A humanoid's two hip drives lie end to end across its pelvis. Each needs a carrier that holds it there and passes its torque on. Distances are measured inward from the drive's output face.

- Drive: 90 diameter, 62 long. Its rear takes four M5 screws and has two 5 mm dowels, standing 3 out, on a 79 circle. Leads and a cable bush leave the rear within 60 diameter.
- Pelvis: end face at 7, bore 118 diameter and 13 deep, with ten radial holes for M4 at 13, every 36 degrees.
- The pelvis's mid-plane is at 71. An 8 mm cable passes there, between the two carriers.
- The leg's first link turns on the output face and must not rub.
- Torque 70 N m lasting, 160 peak, in both directions.
- 200 a year.

Everything here is round, so I turn the cup from 6061 tube and anodise it. The drive slides into a 90.1 bore and stands on a floor 4 thick. The floor ends at 66, so two cups leave a 10 mm slot for the 8 mm cable.

Torque enters through the two dowels: 160 / (2 × 0.0395) = 2030 N each, or about 160 MPa on the 5 by 2.5 mm below their chamfers, which 6061 bears. A 64 opening lets the leads out.

The barrel is only 2.45 thick, because the drive's own housing is stiff. At the mouth it grows into a ring nearly 14 thick. That ring fits the 118 bore, stops on the pelvis face with a lip of 124, and gives the ten M4 screws over 6 mm of thread. Each carries 160 / 0.059 / 10 = 270 N. The front edge stays 1 mm behind the output face, clear of the turning link.

CAD program (FreeCAD, mm):

```python
"""Hip cup. z = 0 is the drive's output face, and inward is -z."""

import math
import FreeCAD as App
import Part
from FreeCAD import Vector

PLAY = 0.16
LEAD = 0.5  # lead-in chamfers
SEAM = 1  # between links that turn on each other
PITCH = {4: 0.7, 5: 0.8}
CLEARANCE = {5: 5.5}
SINK_RIM = 1  # a countersink runs on so far above its screw's head
X = Vector(1, 0, 0)
Z = Vector(0, 0, 1)


def polar(r, angle, z=0):
    return Vector(r * math.cos(math.radians(angle)), r * math.sin(math.radians(angle)), z)


def spin(profile, place=App.Placement()):
    """Revolves a profile of (radius, z) about the z of a place."""
    points = [Vector(r, 0, z) for r, z in profile]
    solid = Part.Face(Part.makePolygon(points + points[:1])).revolve(Vector(0, 0, 0), Z, 360)
    solid.Placement = place
    return solid


# The large drive
DRIVE_D = 90
ROLLERS_HIGH = 8
GEAR = 16
STACK = 17
MOUNT_SCREW = 5
MOUNT_CIRCLE = 79
MOUNT_ANGLE = 45
SEAL_WIDTH = 4
CUP_FLOOR = 7
BOARD_ROOM = 6
COVER_THICK = 2
DRIVE_REAR = -SEAM - SEAL_WIDTH - 1 - ROLLERS_HIGH - GEAR - STACK - CUP_FLOOR - BOARD_ROOM - COVER_THICK


def floor_holes(grip):
    """Right through the floor that a drive stands on, from outside: for its screws and its dowels."""
    z = DRIVE_REAR - grip
    r, head = CLEARANCE[MOUNT_SCREW] / 2, 2.24 * MOUNT_SCREW / 2
    sink = [(0, -grip - 0.5), (r, -grip - 0.5), (r, r - head), (head + SINK_RIM, SINK_RIM), (0, SINK_RIM)]
    a = MOUNT_ANGLE
    holes = [spin(sink, App.Placement(polar(MOUNT_CIRCLE / 2, t, z), App.Rotation(X, 180)))
             for t in (a, 180 - a, 180 + a, -a)]
    pins = [Part.makeCylinder(MOUNT_SCREW / 2, grip + 1, polar(MOUNT_CIRCLE / 2, t, z - 0.5)) for t in (90, 270)]
    return holes + pins


def tapped(d, length, grip, places):
    """Tapped holes that run on past the screws' tips."""
    r, core = d / 2, d / 2 - PITCH[d] / 2
    bottom = -length - 1.5 * PITCH[d]
    drilled = bottom - 2.2 * PITCH[d]  # where the full diameter of the tap drill ends
    profile = [(0, drilled - 0.36 * core), (core, drilled), (core, bottom), (r, bottom), (r, -grip + 0.3), (0, -grip + 0.3)]
    return [spin(profile, p) for p in places]


def radial(r, z, angles):
    """Places on a cylinder, looking outward."""
    return [App.Placement(polar(r, a, z), App.Rotation(Z, polar(1, a))) for a in angles]


PELVIS_BORE = 118
SEAT_FLOOR = 4  # leaves a slot of 10 between the hip cups
CUP_END = DRIVE_REAR - SEAT_FLOOR
CUP_BORE = DRIVE_D + 0.1
RIM_SCREWS = (4, 12, 5.5, radial(PELVIS_BORE / 2 + 5.5, -13, range(72, 400, 36)))  # from outside, through the pelvis into the cup's ring
CUP_INSIDE = [(CUP_BORE / 2 + 2, CUP_END), (32, CUP_END), (32, CUP_END + SEAT_FLOOR), (CUP_BORE / 2, CUP_END + SEAT_FLOOR)]
HIP_CUP = [(CUP_BORE / 2 + LEAD, -SEAM), (55, -SEAM), (55.5, -1.5), (55.5, -5), (61, -5), (62, -6), (62, -7),
           (PELVIS_BORE / 2 - PLAY / 2, -7), (PELVIS_BORE / 2 - PLAY / 2, -18.5),
           (PELVIS_BORE / 2 - LEAD, -19), (47.5, -19), (47.5, CUP_END + LEAD), *CUP_INSIDE, (CUP_BORE / 2, -SEAM - LEAD)]
HIP_CUP_CUTS = [*floor_holes(SEAT_FLOOR), *tapped(*RIM_SCREWS)]

part = spin(HIP_CUP)
mouth = [e for e in part.Edges if isinstance(e.Curve, Part.Circle)
         and abs(e.Curve.Radius - 32) < 1e-4 and abs(e.Curve.Center.z - CUP_END) < 1e-4]
part = part.makeFillet(1, mouth)

result = part.cut(HIP_CUP_CUTS)
Part.show(result)
```
